- A robot's wheel axle rocks ±2° about a lengthwise pin so that all wheels touch the floor. This part holds that pin's bearings.
- Datum: the pin's axis; z = 0 is the outer face of the 12 mm end wall, z points outward.
- End wall: 36 mm bore on the axis; four 9 mm holes at ±18 across, ±20 up, with M8 screws from inside.
- Pin: 25 mm journal in two plain bushes, each 28 mm outside and 20 mm long.
- Axle block: its back face is at z = 41.5, with a 1.5 mm thrust washer before it. A second washer, 36 mm across, runs inside the wall and must not touch the wall.
- Wheel drives beside it: flat ends at x = ±30, 96 mm across, centred at z = 82. They rock with the axle.
- Load: 460 N upward at z = 82.
- Floor dust; 20 needed yearly.

The wheel load hangs outside both bearings, so I spread the bushes as far as the neighbours allow. A 13 mm spigot carries the bore through the wall and 1 mm beyond, where the inner washer runs. The body is 40 mm long, which leaves exactly the outer washer's thickness. The bush centres are then 33 mm apart.

The outer bush takes 460 x (1 + 52/33) = 1,185 N. On 25 x 20 mm that is 2.4 MPa, low for a plain bush.

The body is 56 mm wide and 76 high. At full tilt the drives still pass its sides with just over 1 mm.

It is milled from 6061 in two set-ups, but the 28 mm bore for both bushes is reamed in one pass so that they line up. The spigot's wall is 4 mm. Four M8 threads, 21 mm deep, take the screws from the wall.

The part in OpenSCAD (millimetres):

```openscad
// Pivot bracket.

$fn = 96;
eps = 0.01;

pitch = 1.25;  // M8
play = 0.04;  // off a pilot or a glued seat

block_high = 76;

bracket_width = 56;
bracket_length = 40;
bracket_screws = [36, 40];
bracket_spigot = [36, 13];  // diameter, length
corner_r = 3;

screw_d = 8;
screw_depth = 21;

pivot_bush = 28;
pivot_sink = pivot_bush + 1;

module corners(width, depth)
    for (a = [-1, 1], b = [-1, 1])
        translate([a * width / 2, b * depth / 2, 0])
            children();

// A blind thread that runs up from z = 0; the drill goes on under it.
module tapped(m, depth, pitch) {
    translate([0, 0, -eps])
        cylinder(d = m, h = depth + eps);
    translate([0, 0, -eps])
        cylinder(d = m - pitch, h = depth + 2.5 * pitch + eps);
}

// The chamfer at the mouth of a hole that runs up from z = 0.
module countersink(d, sink) {
    deep = (sink - d) / 2;
    translate([0, 0, -eps])
        cylinder(r1 = sink / 2 + eps, r2 = d / 2, h = deep + eps);
}

module pivot_hole() {
    translate([0, 0, -bracket_spigot[1] - eps])
        cylinder(d = pivot_bush, h = bracket_length + bracket_spigot[1] + 2 * eps);
    translate([0, 0, bracket_length])
        mirror([0, 0, 1])
            countersink(pivot_bush, pivot_sink);
    translate([0, 0, -bracket_spigot[1]])
        countersink(pivot_bush, pivot_sink);
}

module bracket() {
    difference() {
        union() {
            linear_extrude(bracket_length)
                offset(r = corner_r)
                    square([bracket_width - 2 * corner_r, block_high - 2 * corner_r], center = true);
            translate([0, 0, -bracket_spigot[1]])
                cylinder(d = bracket_spigot[0] - 2 * play, h = bracket_spigot[1] + eps);
        }
        corners(bracket_screws[0], bracket_screws[1])
            tapped(screw_d, screw_depth, pitch);
        pivot_hole();
    }
}

bracket();
```
